Two of these plates, one above and one below, join a pair of rod heels into the sliding yoke of a hand-turned engine display. Take the slot's centre as datum, x along the rods and y across them. The heels are 10 mm thick and cover x = 9.65 to 27 mm on both sides, y = ±17.5. Shoulder screws of 4 mm pass through at x = ±20, y = -13, 0 and 13, with 7 mm heads. Head and nut seats must be 14.2 mm apart over both plates. Crank shoulders 14 mm across pass through and travel ±14 mm in y. A fixed rib, 8 mm wide, starts at y = 34.5 and must stay between the plates while they slide ±14 mm in x. The pair pulls with 140 N. Forty plates a year.

The plate must reach round the crank's path and still find the rib at both ends of the stroke. I print it flat in PA12, 2.5 mm thick, and ream the six holes in a jig, so that the screws set the heels' gap.

The slot is 16 x 48 mm: 1 mm beside the 14 mm shoulders and 3 mm beyond their travel. The plate is 54 mm wide over the heels and narrows to rounded tips at y = ±39.5. At full stroke, part of the tip still covers the rib. Both ends are equal, so one shape serves above and below.

Oval dishes 0.4 mm deep seat the heads and nuts and bring the stack to 14.2 mm. Each strip past the slot carries 35 N at a lever of 32 mm at most. Over 2.5 x 15.5² / 6 = 100 mm³, that is 11 MPa.

The part in CadQuery (millimetres):

```python
"""Yoke plate."""

import cadquery as cq

PLATE_T, PLATE_X, PLATE_Y, PLATE_SIDE, PLATE_CORNER = 2.5, 27, 39.5, 19.5, (14, 37.5)
SLOT_W, SLOT_L = 16, 48
BOLT_X, BOLT_YS, DISH = 20, (-13, 0, 13), 0.4
BOLT_D = 4
BOLTS = [(side * BOLT_X, y) for side in (1, -1) for y in BOLT_YS]

x, y = PLATE_CORNER
plate = (
    cq.Workplane("XY")
    .moveTo(x, y)
    .lineTo(PLATE_X, PLATE_SIDE)
    .lineTo(PLATE_X, -PLATE_SIDE)
    .lineTo(x, -y)
    .threePointArc((0, -PLATE_Y), (-x, -y))
    .lineTo(-PLATE_X, -PLATE_SIDE)
    .lineTo(-PLATE_X, PLATE_SIDE)
    .lineTo(-x, y)
    .threePointArc((0, PLATE_Y), (x, y))
    .close()
    .moveTo(0, 0)
    .slot2D(SLOT_L, SLOT_W, 90)
    .pushPoints(BOLTS)
    .circle(BOLT_D / 2)
    .extrude(PLATE_T)
)
dishes = (
    cq.Workplane("XY", origin=(0, 0, PLATE_T))
    .pushPoints(BOLTS)
    .ellipse(5.5, 4)
    .extrude(-DISH)
)

result = plate.cut(dishes)
```
